A lathe chuck's front cover, 10 mm thick, has a central access hole that needs closing against chips and coolant, and opening only when the chuck is mounted or removed. Measured back from the cover's face, the hole is a 34 mm counterbore 3 deep and then an M24 x 1 thread through to the back, where a moving plunger comes to 10.5; the closure must lie flush, hold at 4,000 rpm and come out with a common hand tool. It carries no other load, and 1,500 are needed each year.

This is a screwed plug, turned from C45 bar and blackened, with a broached hexagon for a 5 mm key. Nothing loads it, so it needs no hardening.

The head is 33.7 mm across and 3 thick. It fills the counterbore flush and seats on its floor, which closes the hole without a separate seal. Total length is 9.5 mm, so the plug ends inside the cover, 1 mm from the plunger at its nearest.

Under the head, a neck 22.4 mm in diameter and 2 long lets the threading tool run out and the head seat fully. That leaves 4.5 mm of thread, or four full turns behind its 0.5 mm chamfer.

The socket is 4.5 mm deep. Its pilot hole goes to 6 mm plus the drill point, which gives the broach's chips somewhere to go and still leaves about 2.6 mm of solid floor.

The part in build123d (millimetres):

```python
"""Centre plug."""

from math import radians, tan
from build123d import *

PLAY = 0.04  # sliding fits, and room for hex keys
EDGE = 0.5  # small chamfers
POINT = 140  # drill points
COVER_PLAY = 0.3
PLUG_D, PLUG_HEAD, PLUG_KEY = 34, 3, 5  # head thickness and key size
PLUG_THREAD = 24
PLUG_H = 9.5
PLUG_NECK_D, PLUG_NECK_L = 22.4, 2
PLUG_KEY_L, PLUG_PILOT_L = 4.5, 6
UP = (Align.CENTER, Align.CENTER, Align.MIN)
DOWN = (Align.CENTER, Align.CENTER, Align.MAX)


def drilling(d, depth):
    """A drilled hole with its point, down from the origin."""
    with BuildPart() as hole:
        with BuildSketch(Plane.XZ):
            Polygon((0, 0), (0, -depth - d / 2 / tan(radians(POINT / 2))), (d / 2, -depth), (d / 2, 0), align=None)
        revolve(axis=Axis.Z)
    return hole.part


def circles(part, d, *heights):
    """The round edges of diameter d at these heights."""
    return [e for e in part.edges().filter_by(GeomType.CIRCLE)
            if abs(2 * e.radius - d) < 0.001 and any(abs(e.arc_center.Z - z) < 0.001 for z in heights)]


with BuildPart() as plug:
    Cylinder((PLUG_D - COVER_PLAY) / 2, PLUG_HEAD, align=DOWN)
    Cylinder(PLUG_NECK_D / 2, PLUG_H, align=DOWN)
    with Locations((0, 0, -PLUG_H)):
        Cylinder(PLUG_THREAD / 2, PLUG_H - PLUG_HEAD - PLUG_NECK_L, align=UP)
    chamfer(circles(plug, PLUG_D - COVER_PLAY, 0) + circles(plug, PLUG_THREAD, -PLUG_H), EDGE)
    add(drilling(PLUG_KEY, PLUG_PILOT_L), mode=Mode.SUBTRACT)
    with BuildSketch():
        RegularPolygon(PLUG_KEY / 2 + PLAY, 6, major_radius=False)
    extrude(amount=-PLUG_KEY_L, mode=Mode.SUBTRACT)

result = plug.part
```
